Technicians need the chassis's serial number and addresses at the front, where there is no free surface. Design a label carrier that pulls out 65 mm, stays attached, and stays in by itself when pushed home.

Datum: front face of the ear cover, at the middle of its slot.

- Slot: 1.3 wide, 40.4 high. Behind it, rails 40.4 apart guide the carrier's top and bottom edges and end 16 mm behind the face.
- Behind the rails there is 80 mm of free depth. A flat wall lies 0.65 from the slot's middle on one side, and a server passes 2.7 away on the other.
- In front, the server's side is again limited to 2.7; the other side is free for 10 mm.

It is pulled by two fingers, a few times a year, in room air. It must go in from the front without tools. 4,000 a year.

The carrier has to slide, stop and hold without extra parts, so it is one moulding in PC-ABS V0 with its springs cut from the plate itself.

The plate is 1 mm thick, 40 high and 86 long. At the rear of its lower edge a slit frees a prong 2 high, with a barb 1 mm proud. The barb's back face lies 81 mm in, so after 65 mm it meets the rails' ends. Pushing the carrier in bends the prong: 1.5 x 2 x 1 / 15² = 1.3 % strain, which is acceptable for a single fitting.

A second prong in the upper edge, 3 high and 20 long to its bump, holds the carrier home. The 0.9 mm bump rests just behind the rails and slopes both ways, so a pull frees it at about 1 % strain.

The head is 44 high, so it cannot pass the slot. It reaches 3 mm to the free side for the fingers and only 1.5 toward the server.

The part in FreeCAD (millimetres):

```python
"""Info tag."""

import FreeCAD as App
import Part
from FreeCAD import Vector

FRONT = 795
EAR_Y = 779
TAG_H = 40
TAG_L = 86
TAG_OUT = 65
TAG_PRONG = 20
TAG_GUIDE = FRONT - EAR_Y

z, barb, bump = TAG_H / 2, -TAG_OUT - TAG_GUIDE, -TAG_GUIDE - 1.2


def plate(points, thickness):
    """Plate with a (y, z) outline, centred on x = 0."""
    outline = [Vector(-thickness / 2, py, pz) for py, pz in points]
    wire = Part.makePolygon(outline + outline[:1])
    return Part.Face(wire).extrude(Vector(thickness, 0, 0))


# on springy prongs, a barb ends the pull and a bump keeps the tag in
tag = plate([
    (-TAG_L, -z),
    (barb - 0.6, -z - 1),
    (barb, -z - 1),
    (barb, -z),
    (0, -z),
    (0, z),
    (bump + 1.5, z),
    (bump, z + 0.9),
    (bump - 1.5, z),
    (-TAG_L, z),
], 1)

barb_slot = Part.makeBox(2, TAG_PRONG, 1.6, Vector(-1, -TAG_L, 2 - z))
bump_slot = plate([
    (bump - TAG_PRONG, z - 4.6),
    (bump + 3.5, z - 4.6),
    (bump + 3.5, z),
    (bump + 2, z),
    (bump + 2, z - 3),
    (bump - TAG_PRONG, z - 3),
], 2)
head = Part.makeBox(4.5, 3, TAG_H + 4, Vector(-3, 0, -z - 2))

result = tag.cut(barb_slot).cut(bump_slot).fuse(head).removeSplitter()
Part.show(result)
```
